A 22 kg bench cabinet stands on four feet, which hold its frame 9 mm above the bench; with 500 cabinets a year that makes 2,000. On an uneven bench two feet may carry everything, 108 N each, and the cabinet gets pushed sideways. Measure x from the side face, y from the end face and z up from the frame's underside. The post above covers x 0 to 15 and y 0 to 57, and ends at z 15. Under it lies a rail's tongue, z 11 to 15 and x 8.15 to 20, with a 5.5 mm hole at x 14.5, y 43, below an M5 screw port in the post. That joint must stay tight. The foot has the room from y 29, where a corner cap and the end rail stop, to y 57, where the side rail begins. Two things reach into it: from x 15 on, the end rail's ledge, z 3.3 to 5.3, as far as y 34; and the side panel's lower corner, x 6 to 8, from y 52.4 on and down to z 10. The 2 mm floor panel begins at x 41.4, its underside at z 1, and needs support at its edge. The post has four flutes, 1.6 wide and 5.6 apart, to be continued. An optional tilt stand pivots in 2.5 mm holes along y, at x 3.7, z 3.2.

The foot joins a leg, a screw boss, a panel support and flutes in one piece, so I mould it in ABS. The leg stands at the outer edge, straight below the post. Its fluted wall, 2.5 mm thick, runs up to the post's end, so weight passes as plain compression. The tip slants away to leave an edge about 1.3 mm wide: 108 N on some 30 mm² is under 4 MPa.

The leg is hollow right through, which keeps its walls even, and two webs stiffen it against a push from the side.

The M5 frame screw also holds the foot. Its head sinks into a boss, on a seat 2.5 mm thick. ABS would creep under the screw and loosen the frame, so the seat has a 7 mm hole for a steel sleeve that takes the clamping force. The end walls drop to a 3 mm rib, so that the rail's tongue can pass, and the end rail's ledge too, with 0.3 mm to spare. A 1 mm lip supports the floor panel, and cross holes take the stand.

CAD program (build123d, mm):

```python
"""Foot. x and z are the brief's; y runs from the foot's middle, which lies 43 mm from the end face."""

import math
from build123d import *

FOOT_H = 9
FRAME, BEVEL = 15, 8.5  # posts and rails across; the chamfer along the cabinet's four long edges
RIM, BAND = 29, 28  # depth of the plain end frame and of the ribbed band behind it
BAND_Y = RIM + BAND / 2
FLUTES, FLUTE_PITCH, FLUTE_W, FLUTE_D = 4, 5.6, 1.6, 0.5
PLAY = 0.2
GROOVE_D = 5
GROOVE_PLAY = 0.3
SKIN_T = 2
RAIL_W, RAIL_LIP = 46, 1
LEDGE = RAIL_LIP + SKIN_T + GROOVE_PLAY
SIDE_PORT = (14.5, BAND_Y)
SIDE_TONGUE = (22, 4)
CAP_WALL, DRAFT, CORNER_R, ROOT_R = 2, 0.5, 0.6, 0.4
SHUT_OFF = 3.5  # degrees that an edge leans where the mould's parting steps along it
LEG_W, LEG_TIP, STAND_HOLE, STAND_D = 7, 1.5, (3.7, 3.2), 2.5
FLUTED_WALL, LEG_WALL, WEB_PITCH, FOOT_RIB, FOOT_SEAT, FOOT_SLEEVE = 2.5, 1.4, 9, 3, 2.5, 7
CAP_HEADS = {3: (5.5, 3, 2.5), 4: (7, 4, 3), 5: (8.5, 5, 4), 6: (10, 6, 5)}
UP = (Align.CENTER, Align.CENTER, Align.MIN)
X, Y, Z = Vector(1, 0, 0), Vector(0, 1, 0), Vector(0, 0, 1)
CUT = Mode.SUBTRACT


def outline(points, plane=Plane.XZ, rounded=()):
    with BuildSketch(plane) as sketch:
        with BuildLine():
            Polyline(*points, close=True)
        make_face()
        for point in rounded:
            fillet(sketch.vertices().sort_by_distance(point)[0], CORNER_R)
    return sketch.sketch


def stand(origin, z_dir, x_dir=None):
    return Plane(origin, x_dir=x_dir, z_dir=z_dir).location


def drafted(size, at, height, angle=DRAFT, radius=0):
    """A block that narrows downwards from its top, whose middle is given."""
    with BuildPart() as block:
        with BuildSketch() as top:
            Rectangle(*size)
            if radius:
                fillet(top.vertices(), radius)
        extrude(amount=height, taper=angle)
    return stand(at, -Z, X) * block.part


def inside_corners(part):
    """The sharp ones, which a moulding has rounded."""
    normals = {}
    for face in part.faces():
        for edge in face.edges():
            normals.setdefault(edge, []).append(face.normal_at(edge @ 0.5))
    return [edge for edge, (a, *others) in normals.items() for b in others if a.get_angle(b) > 30 and part.is_inside(edge @ 0.5 + (a - b) * 0.02)]


def drill(points, d, start, end):
    """Holes along z in the piece that is being built."""
    with Locations(*[(x, y, (start + end) / 2) for x, y in points]):
        Cylinder(d / 2, abs(end - start), mode=CUT)


def flutes(side_view):
    """The post's flutes where they run on over a moulding, with their draft."""
    with BuildPart() as grooves:
        with GridLocations(0, FLUTE_PITCH, 1, FLUTES):
            add(drafted((2 * FRAME, FLUTE_W), (0, 0, FRAME), FRAME + FOOT_H, -DRAFT))
        extrude(outline(side_view), BAND, both=True, mode=Mode.INTERSECT)
    return grooves.part


def panel_rebate():
    """Thins the foot's inner end to a lip, which bears on the floor panel."""
    with BuildPart() as rebate:
        extrude(outline([(RAIL_W - 3 * GROOVE_D, LEDGE), (RAIL_W - GROOVE_D, RAIL_LIP), (RAIL_W, RAIL_LIP), (RAIL_W, LEDGE)]), BAND, both=True)
    return rebate.part


def foot_room():
    """Runs right through the leg, so that its wall stays even down to the tip. Two webs bear a push from the side."""
    lean, inner = math.tan(math.radians(DRAFT)), LEG_W - LEG_WALL
    section = [(FLUTED_WALL, FRAME), (FLUTED_WALL + lean * (FRAME + FOOT_H), -FOOT_H), (inner - PLAY, -FOOT_H), (inner, CAP_WALL), (RAIL_W, CAP_WALL), (RAIL_W, FRAME)]
    with BuildPart() as web:
        add(drafted((2 * LEG_W, LEG_WALL - 0.1), (0, 0, CAP_WALL - 1), 2 * FOOT_H, -DRAFT))
        fillet(web.edges().filter_by(Axis.X).group_by(Axis.Z)[-1], CORNER_R)
    with BuildPart() as room:
        add(drafted((4 * RAIL_W, BAND - 2 * LEG_WALL), (0, 0, FRAME), FRAME + FOOT_H))
        extrude(outline(section), BAND, both=True, mode=Mode.INTERSECT)
        fillet([edge for edge in room.edges() if abs(edge.center().Y) > 1 and edge.center().X < RAIL_W - 1 and 1 - FOOT_H < edge.center().Z < FRAME - 1], CORNER_R)
        with GridLocations(0, WEB_PITCH, 1, 2):
            add(web.part, mode=CUT)
    return room.part


def foot_opening():
    """Cuts the end walls down to a rib, so that the rails pass."""
    with BuildPart() as opening:
        bends = [(FLUTED_WALL + 1, BEVEL + 1), (FRAME - 1, FOOT_RIB)]
        lean = (FRAME - bends[0][1]) * math.tan(math.radians(SHUT_OFF))
        extrude(outline([(bends[0][0] - lean, FRAME), *bends, (RAIL_W, FOOT_RIB), (RAIL_W, FRAME)], rounded=bends), BAND, both=True)
    return opening.part


def screw_recess():
    head = CAP_HEADS[5][0]
    with BuildPart() as recess, Locations((SIDE_PORT[0], 0, 0)):
        Cone(head / 2 + 0.5, head / 2 + 0.3, FRAME - SIDE_TONGUE[1] - FOOT_SEAT, align=UP)
    return recess.part


def foot_block():
    """The drafted outside of a foot."""
    with BuildPart() as block:
        add(drafted((RAIL_W, BAND), (RAIL_W / 2, 0, FRAME), FRAME + FOOT_H))
        under = [(LEG_TIP, -FOOT_H), (RAIL_W, -FOOT_H), (RAIL_W, 0), (LEG_W + 0.1, 0), (LEG_W, LEG_W - LEG_TIP - FOOT_H)]
        extrude(outline(under, rounded=[under[3]]), BAND, both=True, mode=CUT)  # the leg and its slanted tip
    return block.part


seat, head = FRAME - SIDE_TONGUE[1], CAP_HEADS[5][0]
with BuildPart() as foot:
    add(foot_block())
    add(foot_room(), mode=CUT)
    add(foot_opening(), mode=CUT)
    with Locations((SIDE_PORT[0], 0, 0)):  # boss for the frame screw
        Cone(head / 2 + 2.2, head / 2 + 2, seat, align=UP)
    add(screw_recess(), mode=CUT)
    drill([(SIDE_PORT[0], 0)], FOOT_SLEEVE, 0, seat)
    add(flutes([(0, FRAME), (0, -FOOT_H), (FLUTE_D + 0.22, -FOOT_H), (FLUTE_D, FRAME)]), mode=CUT)
    fillet(inside_corners(foot.part), ROOT_R)
    add(panel_rebate(), mode=CUT)
    with Locations(stand((STAND_HOLE[0], 0, STAND_HOLE[1]), Y)):  # for a tilt stand
        Cylinder(STAND_D / 2, BAND, mode=CUT)

result = foot.part
```
